You have the top half of a camera quadcopter's body. Datum: the joint with the lower half, z = 0, at the centre of the rotor square, nose toward -y.

- Lower half: same outline, with a tongue 1 mm high, 0.7 mm inside it. Its 2 mm screws come from below at (±20, -86), (±56, -92), (±50, 44), (±23.8, 63), (±93.6, -102.1) and (±101.4, 94). The first pair joins at z = 2, the fourth at z = 9, the others at 0. It takes screws from above at (±130.4, -124.3) and (±124.8, 130.1).
- Motors: 28 mm across, standing through at (±115, ±115).
- Mast: sole at z = 31.1, screws from above at (±4, 18) and from inside the body at (0, 39.5), 3.2 mm inside its edge; lead at (0, 28). A pocket in its sole, 1.2 mm deep, clears the 4.4 mm stub of this half's sprue at (0, 21). It takes 30 N forward, 20 mm above its sole.
- Tail door: 37.4 mm wide, up to z = 6.7, inner face at y = 78.2. Its latch, 10 mm wide in the middle, hooks behind the tail wall above the doorway, up to z = 8.1.

Electronics in the arms need cooling air. Dry outdoor use; 120,000 a year.

This shell closes the body, carries the mast and lets air into the arms. I mould it in ABS with a 1.3 mm wall. All openings draw up or down, so the mould needs no slides.

The rim has a rebate 1.15 mm deep that leaves 0.15 mm beside the lower half's tongue. Bosses 4.5 mm across with 1.6 mm pilot holes take the screws from below. The four outer screws sit in wells from above.

The motor holes are 29.2 mm, 0.6 mm clear all round. Three slits, 23 x 1.3 mm, open the top of each arm.

The mast's foot drops into a recess 0.6 mm deep, which locates it. Two 1 mm ribs run under it along the roof and spread a knock beyond the screw bosses. A slot passes the lead. At the tail, two ribs give the door something to shut against.

CAD program (build123d, mm):

```python
"""Upper shell."""

import functools
import math
from build123d import *

ROTOR = 115
FRONT_ARM, REAR_ARM = -31, 57
UP, DOWN = 1, -1
CW, CCW = -1, 1
ROTORS = [("front left", ROTOR, -ROTOR, FRONT_ARM, CW, 68.5), ("front right", -ROTOR, -ROTOR, 180 - FRONT_ARM, CCW, 101),
          ("rear left", ROTOR, ROTOR, REAR_ARM, CCW, -16), ("rear right", -ROTOR, ROTOR, 180 - REAR_ARM, CW, 19.5)]
ARMS = [Location((x, y, 0), (0, 0, heading)) for _, x, y, heading, _, _ in ROTORS]
WALL = 1.3
DRAFT = 1
CORE_DRAFT = 0.6
SHUT_OFF = 3  # the least lean of an edge along which the mould's halves slide shut
CORNER_R, ROOT_R = WALL / 2, 0.35  # inside corners: between walls, and at the roots of ribs and bosses
LAP, LAP_INSET, LAP_PLAY = 1, 0.55, 0.15  # tongue and rebate round the seam
PAST = LAP + 0.2
NOSE, TAIL, TOP, BELLY = -103, 80, 31, 37
HULL = {UP: [(-104, 15.6, 2.5, 11, 10, 0.1), (-95, 19, 2.5, 10.5, 14, 0.1), (-85, 23.5, 2.5, 8.5, 20, 0.3), (-65, 30.5, 3, 7, 28.5, 0.9),
             (-42, 34.5, 4, 7, 33, 1.9), (-18, 36, 5, 7, 34.5, 3), (6, 36, 7, 7, 34.5, 3.6), (30, 35, 9, 7.5, 33.5, 3.2),
             (55, 32.5, 10.5, 8, 31, 1.6), (68, 31, 10.8, 8, 29.5, 1), (81, 29.5, 11, 8, 28, 0.5)],
        DOWN: [(-104, 15.6, 2.5, 13, 12, 0.1), (-95, 19, 2.5, 13.5, 21, 0.2), (-85, 23.5, 2.5, 14, 29, 0.6), (-65, 30.5, 3, 19, 39, 1.6),
               (-42, 34.5, 4, 26.5, 40, 1.6), (-18, 36, 5, 28, 40, 1.4), (6, 36, 7, 28, 40, 1.4), (30, 35, 9, 28, 40, 1.1),
               (55, 32.5, 10.5, 27.5, 40, 0.6), (68, 31, 10.8, 26.6, 40, 0.5), (81, 29.5, 11, 25.5, 40, 0.4)]}
SPINE = {UP: [[(NOSE, 0), (NOSE + 0.1, 1.8)], [(NOSE + 0.1, 1.8), (-87, 14.5), (-65, 24.5), (-42, 29.5), (-18, TOP)], [(-18, TOP), (33, TOP)],
              [(33, TOP), (46, 29.8), (58, 27)], [(58, 27), (TAIL - 0.2, 11.8)], [(TAIL - 0.2, 11.8), (TAIL, 0)]],
         DOWN: [[(NOSE, 0), (NOSE + 0.1, 1.8)], [(NOSE + 0.1, 1.8), (-94, 14.5), (-80, 27), (-67, 34), (-54, BELLY)],
                [(-54, BELLY), (TAIL - 0.7, BELLY)], [(TAIL - 0.7, BELLY), (TAIL, 0)]]}
WING = [(110, -122, 119, -107, 8.5, 11), (93, -113.5, 102, -98, 9, 11.5), (76, -105.5, 85, -84, 9.3, 13), (58, -98, 69, -69, 10, 16.5),
        (42, -93, 57, -57, 12, 21), (27, -92, 49, -47, 14, 25), (12, -93, 45, -38, 15.5, 28), (4, -64, 43.5, -28, 17, 29),
        (3, -25, 45.5, -17, 17, 29), (6, 10, 51.5, -5, 16.5, 28.5), (20, 37, 60, 8, 14.5, 26), (42, 47.5, 69, 22, 12.5, 22),
        (58, 57, 78.5, 37, 11, 18), (72, 72, 89, 55, 9.5, 14.5), (85, 91, 101, 76, 9, 12), (96, 106, 112, 93, 9, 11.5),
        (107.5, 120, 122.5, 110, 8.5, 11)]
FULLNESS = {UP: 2.2, DOWN: 2.6}
POD_TOP, POD_DEPTH = 10, 19
POD = {UP: [(0, 19, 23, 30), (3, 18.7, 22.5, 28.5), (6, 17.9, 21.3, 25), (8.5, 16.7, 19.2, 20.5), (POD_TOP, 15.7, 17.2, 16.8)],
       DOWN: [(0, 19, 23, 30), (6, 18.7, 22.7, 28.5), (12, 18.3, 22.3, 25.5), (POD_DEPTH, 17.6, 21.6, 18.5)]}
MOTOR_HOLE = 29.2
SLITS = [(52, -84, -36), (53.5, -79, -36), (54, -74, -36), (70, 47, 55), (65.5, 47.5, 55), (61, 48.5, 55)]  # x, y, heading
SLIT_SIZE, SLIT_FLOOR = (23, 1.3), 5.5
SCOOP, SCOOP_Y, SCOOP_FLOOR, SCOOP_R = (17, 19), -50, 25.8, 0.5
SIDE_SCOOP, SIDE_SCOOP_FLOOR = [(13, -55), (22, -51), (22.5, -38.5), (13, -42)], 20.5
BREATHER, BREATHER_AT = 2.2, (6, -20.5)
MAST_PAD, MAST_PAD_Y, MAST_PAD_TOP, MAST_SEAT = (49, 17), 20.5, TOP + 0.7, TOP + 0.1  # the mast's foot sits in a recess of the pad
THUMB_PAD, THUMB_PAD_Y, TAIL_RIM, RELIEF = (16, 11), 54, 4, 0.6  # a pad on the back and a rim round the tail's flanks stand proud by RELIEF
SCREW_L = 6
LONG_SCREW_L = 8
PILOT, CLEAR, BOSS, WELL, WELL_FLOOR = 1.6, 2.3, 4.5, 4.3, 1.6
PILOT_DEPTH, TIP_ROOM = SCREW_L + 0.3, 0.5
RIB = 1
HULL_SCREWS = [(20, -86, 2), (56, -92, 0), (50, 44, 0), (23.8, 63, 9)]
NECK_SCREW, POINT_SCREW = -25, 18
MAST_SCREW, MAST_FOOT_R, MAST_FOOT_H, MAST_PLAY = (4, 18), 3.2, 2, 0.15
HEEL_Y = 39.5
HEEL_FLOOR = 1.6
MAST_PILOT = LONG_SCREW_L - MAST_FOOT_H + TIP_ROOM
SPRUE_Y = 21
SPRUE_D = 4.4
STEM_Y = 26.5
STEM_WAY, STEM_WAY_Y = (8.4, 5.5), 28  # the plug of the mast's lead passes this slot
DOORWAY = 38
DOORWAY_TOP = 7
DOOR_T = 1.4
DOOR_IN = 78.2
JAMB_Y, JAMB_SPLAY = TAIL - 0.1, 11  # where the ridge of the lower jambs meets the seam, and the slope of their two facets
HINGE_Y = 76.4
SILL_Y = HINGE_Y - (DOOR_IN + DOOR_T - HINGE_Y)  # the open door hangs against this edge of the belly
RIDGE, VALLEY = 1, -1


def both_sides(places):
    return [(side * x, *rest) for x, *rest in places for side in (1, -1)]


def on_arm(arm, along, across=0, z=0):
    return (arm * Pos(along, across, z)).position


def neighbours(rows):
    return [(rows[max(k - 1, 0)], row, rows[min(k + 1, len(rows) - 1)]) for k, row in enumerate(rows)]


def peg(at, start, end, d, draft=CORE_DRAFT):
    """An upright cone of diameter d at the height start, which widens toward the height end."""
    length = abs(end - start)
    return Solid.make_cone(d / 2, d / 2 + length * math.tan(math.radians(draft)), length, Plane((*tuple(at)[:2], start), z_dir=(0, 0, end - start)))


def prism(outline, place, start, end, draft=CORE_DRAFT):
    """An upright prism that has this outline at the height start, and widens toward the height end."""
    length = abs(end - start)
    wide = Face(outline.outer_wire().offset_2d(length * math.tan(math.radians(draft)), kind=Kind.INTERSECTION))
    solid = Solid.extrude_taper(wide if wide.normal_at().Z > 0 else -wide, (0, 0, length), draft)
    return Pos(0, 0, end) * place * (solid.mirror(Plane.XY) if end > start else solid)


def block(place, length, width, start, end, draft=CORE_DRAFT):
    return prism(Face.make_rect(length, width), place, start, end, draft)


def slot(length, width):
    with BuildSketch(mode=Mode.PRIVATE) as outline:
        SlotOverall(length, width)
    return outline.face()


def rounded(length, width, radius):
    with BuildSketch(mode=Mode.PRIVATE) as outline:
        RectangleRounded(length, width, radius)
    return outline.face()


def inset(outline, by):
    """The face that lies so far inside a closed outline, bounded by lines, arcs and splines."""
    edges = outline.offset_2d(-by).edges()
    return Face(Wire([Edge.make_spline([edge @ (k / 12) for k in range(13)]) if edge.geom_type == GeomType.OFFSET else edge for edge in edges]))


def creases(part, sense):
    """The edges at which two faces meet sharply. An inside corner is a VALLEY of the piece, and a RIDGE of the hollow that is cut from it."""
    met, found = {}, ShapeList()
    for face in part.faces():
        for edge in face.edges():
            if edge in met:
                bends = [face.normal_at(edge @ u).get_signed_angle(met[edge].normal_at(edge @ u), edge % u) for u in (0.2, 0.5, 0.8)]
                if max(sense * bend for bend in bends) > 35:
                    found.append(edge)
            met[edge] = face
    return found


def rooted(features, where=lambda edge: True):
    """Cuts bosses or ribs out of the hollow that is being built, and rounds their roots."""
    add(features, mode=Mode.SUBTRACT)
    fillet(edges(Select.NEW).filter_by(where), ROOT_R)


def arch(p, q, crown, base, fullness):
    """A section that stands on the points p and q at the height base. Fullness 2 is an ellipse, 3 is nearly square; the sides lean in for draft."""
    foot, half, rise = (p + q) / 2 + Vector(0, 0, base), (q - p) / 2, Vector(0, 0, crown - base)
    side, top = 0.8 + 0.45 * (fullness - 2), min(0.31 + 0.65 * (fullness - 2), 0.7)
    knee = 1 - 0.035 * side * rise.length / half.length
    handles = [(-1, 0), (-knee, side), (-top, 1.6 - side / 2), (top, 1.6 - side / 2), (knee, side), (1, 0)]
    points = [foot + half * across + rise * up for across, up in handles]
    return Wire([Edge.make_bezier(*points), Edge.make_line(points[-1], points[0])])


@functools.cache
def fuselage(side, wall):
    sections = []
    for before, (y, half, chine, flank, high, bulge), after in neighbours(HULL[side]):
        t = wall * math.hypot(1, (after[1] - before[1]) / (after[0] - before[0]))
        foot, knee, top = Vector(half - t, -PAST * bool(wall)), Vector(half - t - chine * 0.06, chine), Vector(flank, high)
        out = Vector(top.Y - knee.Y, knee.X - top.X).normalized()
        knee, top = knee - Vector(0, t * (1 - out.X) / out.Y), top - out * t
        left, right = ([Vector(s * p.X, y, side * p.Y) for p in (foot, knee, (knee + top) / 2 + out * bulge, top)] for s in (1, -1))
        sections.append(Wire([Edge.make_line(right[0], left[0]), Edge.make_line(*left[:2]), Edge.make_spline(left[1:], parameters=[0, 1, 2]),
                              Edge.make_line(left[3], right[3]), Edge.make_spline(right[:0:-1], parameters=[0, 1, 2]), Edge.make_line(right[1], right[0])]))
    runs = [[(y, side * z) for y, z in run] for run in SPINE[side]]
    for run, end in ((runs[0], 0), (runs[-1], -1)):
        run[end] = Vector(run[end]) + (Vector(run[end]) - Vector(run[-1 - end])).normalized() * 5
    with BuildPart() as side_view:
        with BuildSketch(Plane.YZ):
            with BuildLine() as spine:
                for run in runs:
                    Spline(*run) if len(run) > 2 else Line(*run)
                Line(runs[-1][-1], runs[0][0])
            add(inset(spine.wire(), wall) if wall else Face(spine.wire()))
        extrude(amount=50, both=True)
    return (Solid.make_loft(sections) & side_view.solid()).solid()


def wing(side, wall):
    sections = []
    for before, row, after in neighbours(WING):
        p, q = Vector(row[:2]), Vector(row[2:4])
        across = (q - p).normalized()
        skew = [max(abs(across.cross((Vector(after[i:i + 2]) - Vector(before[i:i + 2])).normalized()).Z), 0.6) for i in (0, 2)]
        crown = row[4] if side == UP else row[5]
        sections.append(arch(p + across * wall / skew[0], q - across * wall / skew[1], side * (crown - wall), -side * PAST * bool(wall), FULLNESS[side]))
    return Solid.make_loft(sections)


def teardrop(z, radius, point, heel):
    points = []
    for angle in range(0, 361, 15):
        off = min(angle, 360 - angle)
        p = Vector(radius + (point - radius) * max(1 - off / 55, 0) ** 2, 0).rotate(Axis.Z, angle)
        stretch = 1 + (heel / radius - 1) * math.cos(math.radians(off)) ** 2 * (off > 90)
        points.append(Vector(p.X * stretch, p.Y, z))
    return Wire([Edge.make_spline(points, parameters=list(range(len(points))))])


def pod(side, wall):
    rows = POD[side]
    if wall:
        rows = [[row[0], *(row[i] - wall * math.hypot(1, (after[i] - before[i]) / (after[0] - before[0])) for i in (1, 2, 3))] for before, row, after in neighbours(rows)]
        share = wall / (rows[-1][0] - rows[-2][0])
        last = [u + (v - u) * share for u, v in zip(rows[-1], rows[-2])]
        rows = [[-PAST, *rows[0][1:]], *rows[1:-2 if share > 0.5 else -1], last]
    return Solid.make_loft([teardrop(side * z, *sizes) for z, *sizes in rows])


@functools.cache
def skin(side, wall=0.0):
    arms, one_pod = wing(side, wall), pod(side, wall)
    return fuselage(side, wall).fuse(arms, arms.mirror(Plane.YZ), *(arm * one_pod for arm in ARMS)).solid()


def blended_skin(side):
    """The outer skin, rounded where the arms meet the fuselage and the pods."""
    return skin(side).fillet(CORNER_R, creases(skin(side), VALLEY))


def tail_rims(side):
    """A raised band down each flank, at the tail."""
    band = fuselage(side, 0.0) & block(Pos(0, TAIL), 100, 2 * TAIL_RIM - 1, side * (BELLY + 1), -side, DRAFT)
    return [Pos(s * RELIEF, 0) * band.solid() for s in (1, -1)]


def seam_plate(within, high):
    rim = skin(DOWN).faces().filter_by(GeomType.PLANE).sort_by(SortBy.AREA)[-1].outer_wire()
    return Solid.extrude(inset(rim, within), (0, 0, high))


def shell_screws():
    """Each as x, y and the height of its joint."""
    return both_sides(HULL_SCREWS) + [tuple(on_arm(arm, NECK_SCREW)) for arm in ARMS]


def point_boss(arm, d, start, end):
    """A boss in the point of a pod, which runs out into the wall."""
    return prism(slot(d + 8, d), arm * Pos(POINT_SCREW + 4, 0), start, end)


def splay(depth):
    """The lower doorway, so far behind (or ahead of) the ridge of its jambs. The ridge leans across the wall's thickness, and the mould shuts on it."""
    ridge = Plane((0, JAMB_Y, 0), x_dir=(1, 0, 0), z_dir=Vector(0, 0, 1).rotate(Axis.X, -SHUT_OFF))
    narrow, wide = DOORWAY / 2, DOORWAY / 2 + abs(depth) * math.tan(math.radians(JAMB_SPLAY))
    section = Face(Wire.make_polygon([(-narrow, 0), (narrow, 0), (wide, depth), (-wide, depth)]))
    return Solid.extrude(ridge.offset(2 * PAST) * section, ridge.z_dir * -(BELLY + 4 * PAST))


def doorway(side):
    """The notch for the battery door in the tail of one shell; below, it runs out through the belly."""
    if side == UP:
        return block(Pos(0, TAIL), DOORWAY, 6, DOORWAY_TOP, -1, SHUT_OFF)
    return (block(Pos(0, SILL_Y + 5), DOORWAY, 10, -BELLY - 0.5, PAST) & splay(-10)).solid()


def dished(pocket):
    """A pocket with its floor's edge rounded."""
    return pocket.fillet(SCOOP_R, pocket.faces().sort_by(Axis.Z)[0].edges())


def side_scoops(wall):
    outline = Face(Wire.make_polygon(SIDE_SCOOP))
    outline = outline.fillet_2d(1, outline.vertices())
    scoop = prism(Face(outline.outer_wire().offset_2d(wall)) if wall else outline, Pos(), SIDE_SCOOP_FLOOR - wall, TOP, 2)
    return [scoop, scoop.mirror(Plane.YZ)]


def mast_foot(play=0.0):
    """The outline of the mast's foot, round its three screws."""
    x, toe = MAST_SCREW
    with BuildSketch(mode=Mode.PRIVATE) as foot:
        Polygon((0, toe - 0.15), (x, toe), (0, HEEL_Y), (-x, toe), align=None)
        offset(amount=MAST_FOOT_R + play)
    return foot.face()


@functools.cache
def upper_outside():
    """The outer form of the upper shell, and what is let into it from above."""
    recess = Solid.extrude(Pos(0, 0, MAST_SEAT) * mast_foot(MAST_PLAY), (0, 0, 1)) - peg((0, SPRUE_Y), MAST_PAD_TOP + 1, MAST_SEAT - 1, SPRUE_D - 0.1, 1.8)
    pad = prism(slot(*MAST_PAD), Location((0, MAST_PAD_Y), 90), MAST_PAD_TOP, TOP - 2, 5)
    thumb = Pos(0, 0, RELIEF) * (fuselage(UP, 0.0) & prism(rounded(*THUMB_PAD, 2), Pos(0, THUMB_PAD_Y), TOP, TOP / 2, 3)).solid()
    cuts = [peg(on_arm(arm, 0), POD_TOP - 4, POD_TOP + 1, MOTOR_HOLE) for arm in ARMS]
    cuts += [peg(on_arm(arm, POINT_SCREW), *sizes) for arm in ARMS for sizes in ((WELL_FLOOR, POD_TOP + 1, WELL), (0, WELL_FLOOR + 1, CLEAR))]
    cuts += [prism(slot(*SLIT_SIZE), Location((s * x, y), s * heading), SLIT_FLOOR, 16) for x, y, heading in SLITS for s in (1, -1)]
    cuts += [dished(prism(rounded(*SCOOP, 1.5), Pos(0, SCOOP_Y), SCOOP_FLOOR, TOP, 5)),
             prism(slot(SCOOP[0] - 3, 2), Pos(0, SCOOP_Y + SCOOP[1] / 2 - 1.6), SCOOP_FLOOR - 2, SCOOP_FLOOR + 1)]
    cuts += [*map(dished, side_scoops(0)), *(peg(at, TOP - 2, TOP + 1, BREATHER) for at in both_sides([BREATHER_AT]))]
    cuts += [peg(at, MAST_SEAT - MAST_PILOT, MAST_SEAT + 1, PILOT) for at in both_sides([MAST_SCREW])]
    cuts += [prism(slot(*STEM_WAY), Location((0, STEM_WAY_Y), 90), TOP - 2, MAST_SEAT + 1), peg((0, HEEL_Y), MAST_SEAT - HEEL_FLOOR - 0.5, MAST_SEAT + 1, CLEAR)]
    return blended_skin(UP).fuse(pad - recess, thumb, *tail_rims(UP)), cuts


@functools.cache
def upper_room():
    """The hollow of the upper shell, round its bosses and ribs."""
    with BuildPart() as room:
        add(skin(UP, WALL))
        fillet(creases(room.part, RIDGE).filter_by_position(Axis.Y, THUMB_PAD_Y, TAIL).filter_by_position(Axis.Z, 0, TOP), CORNER_R)
        rooted([point_boss(arm, WELL + 2.2, LAP / 2, POD_TOP) for arm in ARMS], lambda edge: edge.center().Z > PAST)
        add(seam_plate(LAP_INSET, LAP + LAP_PLAY))
        rooted([peg(at, joint, TOP, BOSS) for *at, joint in shell_screws()])
        add([peg(on_arm(arm, POINT_SCREW), 0, WELL_FLOOR, BOSS + 0.5) for arm in ARMS], mode=Mode.SUBTRACT)
        rooted([peg(at, MAST_SEAT - MAST_PILOT - WALL, TOP, BOSS) for at in both_sides([MAST_SCREW])]
               + [block(Pos(s * MAST_SCREW[0], STEM_Y), RIB, 32, TOP - 5, TOP) for s in (1, -1)])  # the ribs spread a knock on the mast
        add(peg((0, HEEL_Y), MAST_SEAT - HEEL_FLOOR, TOP - 3, WELL))
        rooted([prism(rounded(SCOOP[0] + 2 * WALL, SCOOP[1] + 2 * WALL, 2.8), Pos(0, SCOOP_Y), SCOOP_FLOOR - WALL, TOP, 5), *side_scoops(WALL)])
        add([peg(at, joint + PILOT_DEPTH, joint - 0.5, PILOT) for *at, joint in shell_screws()])
        add(doorway(UP))
        # the door shuts against these two ribs
        for x in (-12, 12):
            add([block(Pos(x, DOOR_IN - 1.53), 1.2, 3, DOORWAY_TOP - 3, TOP / 2, 0.5), block(Pos(x, DOOR_IN), 1.1, 2, DOORWAY_TOP + 0.5, TOP / 2, 0.5)], mode=Mode.SUBTRACT)
    return room.part


@functools.cache
def make_upper_shell():
    outside, cuts = upper_outside()
    room = upper_room()
    with BuildPart() as shell:
        add(outside)
        add(room, mode=Mode.SUBTRACT)
        add(cuts, mode=Mode.SUBTRACT)
    return shell.part


result = make_upper_shell()
```
